Half of a toy robot's left gearbox, 150,000 a year, holds a 130 motor (20 mm across, 15 mm over top and bottom flats, 6 mm boss); the datum is its shaft at its front face, x rearward, y up, z outward. Pins of 2 mm at (10.4, -1.6) and (15.7, -11) start at z 1 and 2.6, their 16.7 mm gears at z 2.5 and 5.3, and a 2.5 mm axle at (6.5, -15.6) ends at z 1.2; the outer half meets it at z 6.5 with 2 mm pegs at (-4.9, -22.7) and (23.4, 1.4) and 2.2 mm screws at (22.3, -21.6) and (-7.3, 4.5). The chassis floor is at y -25.3, slotted 2.6 mm wide at x -2.5 and 24.1, a cell bay fills z below -0.1 up to y -8.9 with a 0.9 mm radius at its foot, a stop on the chassis at z -27.2 keeps the motor, 27 mm long with its tail, from backing out, and the second pin carries 11 N.

Acetal slides well on steel and keeps its size, so this injection moulding needs no bushes. It is a tray with a 1.4 mm plate and 1.2 mm walls.

A collar 8 mm long holds the motor with 0.1 mm of clearance a side at its mouth, which the draft narrows to 0.02 mm at the motor's face. Its flats stop the motor from turning, and its underside passes 0.2 mm over the cell bay. The collar also centres the motor, since the boss has more room: 0.05 mm a side in its 6.1 mm hole.

The two pins stand in bosses that end 0.2 mm below their gears and so set the end play. The axle runs in a blind hole whose floor, 0.2 mm from its end, takes thrust. The second pin has 2.5 mm in its boss; even the full 11 N there is about 2 MPa.

Two tabs drop into the floor's slots and locate the case. A 0.9 mm chamfer along the lower edge clears the radius at the bay's foot.

The model, in CadQuery:

```python
"""Left motor case. x and y run from the ground under the robot's middle, so the motor's shaft, the brief's datum, is at (-21.5, 38.6); z is 0 at the motor's front face."""

from math import acos, atan2, cos, hypot, sin, sqrt
import cadquery as cq

DRAFT = 0.6
WALL = 1.8
RIB = 1.2
ROOT_R = 0.5  # at the foot of ribs and posts; inside corners between walls have half the wall
BOSS_D = 4.8
PILOT_D = 1.8
PILOT_DEPTH = 5.2
BELLY_Z = 11.5
FLOOR_Z = BELLY_Z + WALL
AXLE_Y = -15
TYRE_D = 46
AXLE_Z = TYRE_D / 2
MODULE = 0.5
PINION_TEETH, CLUSTER_TEETH, CLUSTER_PINION_TEETH, OUTPUT_TEETH = 10, 32, 11, 30  # 25.4 : 1 in all
CASE_SPLIT = 6.5
CASE_PLATE = 1.4
CASE_CHAMFER = 0.9
CASE_OUTLINE = [(-29, FLOOR_Z), (4.5, FLOOR_Z), (4.5, 43), (0, 47.3), (-33, 47.3), (-33, 28)]
CASE_SCREWS, CASE_PEGS, CASE_TABS = [(0.8, 17), (-28.8, 43.1)], [(-26.4, 15.9), (1.9, 40)], (-24, 2.6)
MOTOR_AT, AXLE_AT = (-21.5, 38.6), (AXLE_Y, AXLE_Z)
MOTOR_D = 20
MOTOR_FLATS = 15
MOTOR_BOSS_D = 6
SLEEVE_L, PEG_D = 8, 2
MOTOR_EDGE_R = 0.8
END_PLAY = 0.2
FIRST_AT = 2.5
SECOND_AT = 5.3
PIN_D = 2
FIRST_PIN_AT = 1
SECOND_PIN_AT = 2.6
AXLE_D = 2.5
AXLE_END = 1.2


def rounds(d, spots, start, end, draft=DRAFT):
    """Round posts or holes from one level to another, narrowing by the draft."""
    return cq.Workplane("XY", origin=(0, 0, start)).pushPoints(spots).circle(d / 2).extrude(end - start, taper=draft)


def outline(points, r, grow=0):
    """A polygon, counter-clockwise, grown all round, with rounded corners."""
    wire = cq.Workplane("XY").polyline(points).close()
    if grow:
        wire = wire.offset2D(grow, "intersection")
    return cq.Sketch().face(wire.val()).vertices().fillet(r)


def rooted(prism, level, way, radius):
    """The prism with a fillet all round the foot on which it stands."""
    floor = cq.Workplane("XY", origin=(0, 0, level - way / 2)).box(400, 400, 1)
    foot = cq.selectors.BoxSelector((-99, -99, level - 0.1), (99, 99, level + 0.1))
    return floor.union(prism).edges(foot).fillet(radius).cut(floor)


def pad(sketch, start, end, at=(0, 0)):
    """Extrudes the sketch from one level to another, narrowing by the draft."""
    return cq.Workplane("XY", origin=(*at, start)).placeSketch(sketch).extrude(end - start, taper=DRAFT)


def bore(d, spots, start, end):
    """Straight holes, formed by core pins."""
    return rounds(d, spots, start, end, 0)


def lead_in(d, spots, level, way, size=0.3):
    """A chamfer at the mouth of holes that run from level in that way."""
    return rounds(d + 2 * size, spots, level, level + way * (size + 0.1), 45)


def centre_distance(a, b):
    return MODULE * (a + b) / 2


def beside(a, from_a, b, from_b):
    """The point at those distances from a and b, left of the line from a to b."""
    d = hypot(b[0] - a[0], b[1] - a[1])
    turn = atan2(b[1] - a[1], b[0] - a[0]) + acos((from_a ** 2 + d * d - from_b ** 2) / (2 * from_a * d))
    return a[0] + from_a * cos(turn), a[1] + from_a * sin(turn)


FIRST_GEAR = beside(MOTOR_AT, centre_distance(PINION_TEETH, CLUSTER_TEETH), AXLE_AT, 14.5)
SECOND_GEAR = beside(FIRST_GEAR, centre_distance(CLUSTER_PINION_TEETH, CLUSTER_TEETH), AXLE_AT, centre_distance(CLUSTER_PINION_TEETH, OUTPUT_TEETH))


def motor_section(grow):
    r, y = MOTOR_D / 2 + grow, MOTOR_FLATS / 2 + grow
    x = sqrt(r * r - y * y)
    wire = (
        cq.Workplane("XY")
        .moveTo(-x, -y)
        .lineTo(x, -y)
        .threePointArc((r, 0), (x, y))
        .lineTo(-x, y)
        .threePointArc((-r, 0), (-x, -y))
        .close()
    )
    return cq.Sketch().face(wire.val()).vertices().fillet(2 * MOTOR_EDGE_R + grow)


def motor_sleeve():
    """The motor's collar; the fillet at its foot ends at the case's edge."""
    collar = rooted(pad(motor_section(RIB), 0, -SLEEVE_L, MOTOR_AT), 0, -1, RIB / 2)
    motor = pad(motor_section(0.1), -SLEEVE_L, 0, MOTOR_AT).faces(">Z").edges().fillet(RIB / 2)
    return collar.intersect(pad(outline(CASE_OUTLINE, 2.5), CASE_SPLIT, -SLEEVE_L)).cut(motor)


inside = pad(outline(CASE_OUTLINE, 1.3, -RIB), CASE_SPLIT, CASE_PLATE).faces("<Z").edges().fillet(CASE_PLATE / 2)
case = pad(outline(CASE_OUTLINE, 2.5), CASE_SPLIT, 0).cut(inside).union(motor_sleeve())

# a chamfer clears the radius on the chassis' floor
case = case.cut(
    cq.Workplane("YZ", origin=(CASE_OUTLINE[-1][0], 0, 0))
    .polyline([(FLOOR_Z, 0), (FLOOR_Z + CASE_CHAMFER, 0), (FLOOR_Z, CASE_CHAMFER)])
    .close()
    .extrude(CASE_OUTLINE[1][0] - CASE_OUTLINE[-1][0])
)

tabs = (
    cq.Workplane("XY", origin=(0, 0, CASE_SPLIT))
    .pushPoints([(x, FLOOR_Z - 0.6) for x in CASE_TABS])
    .rect(2.3, 2)
    .extrude(1.5 - CASE_SPLIT, taper=DRAFT)
)

case = (
    case.union(rounds(BOSS_D + 1.4, CASE_SCREWS, CASE_PLATE, CASE_SPLIT))
    .union(rounds(4, CASE_PEGS, CASE_PLATE, CASE_SPLIT))
    .union(rooted(rounds(4.2, [FIRST_GEAR], CASE_PLATE, FIRST_AT - END_PLAY, 0), CASE_PLATE, 1, ROOT_R))
    .union(rooted(rounds(4.1, [SECOND_GEAR], CASE_PLATE, SECOND_AT - END_PLAY), CASE_PLATE, 1, ROOT_R))
    .union(rooted(rounds(5, [AXLE_AT], CASE_PLATE, SECOND_AT - 0.5), CASE_PLATE, 1, ROOT_R))
    .union(tabs)
)

result = (
    case.cut(bore(MOTOR_BOSS_D + 0.1, [MOTOR_AT], 0, CASE_PLATE))
    .cut(lead_in(MOTOR_BOSS_D + 0.1, [MOTOR_AT], 0, 1))
    .cut(bore(PIN_D + 0.04, [FIRST_GEAR], FIRST_PIN_AT - 0.05, CASE_SPLIT))
    .cut(bore(PIN_D + 0.04, [SECOND_GEAR], SECOND_PIN_AT - 0.05, CASE_SPLIT))
    .cut(rounds(AXLE_D + 0.2, [AXLE_AT], SECOND_AT - 0.5, AXLE_END - END_PLAY))
    .cut(rounds(PILOT_D + 0.05, CASE_SCREWS, CASE_SPLIT, CASE_SPLIT - PILOT_DEPTH))
    .cut(bore(PEG_D + 0.15, CASE_PEGS, CASE_SPLIT, CASE_SPLIT - 3))
    .cut(lead_in(PEG_D + 0.15, CASE_PEGS, CASE_SPLIT, -1))
)
```
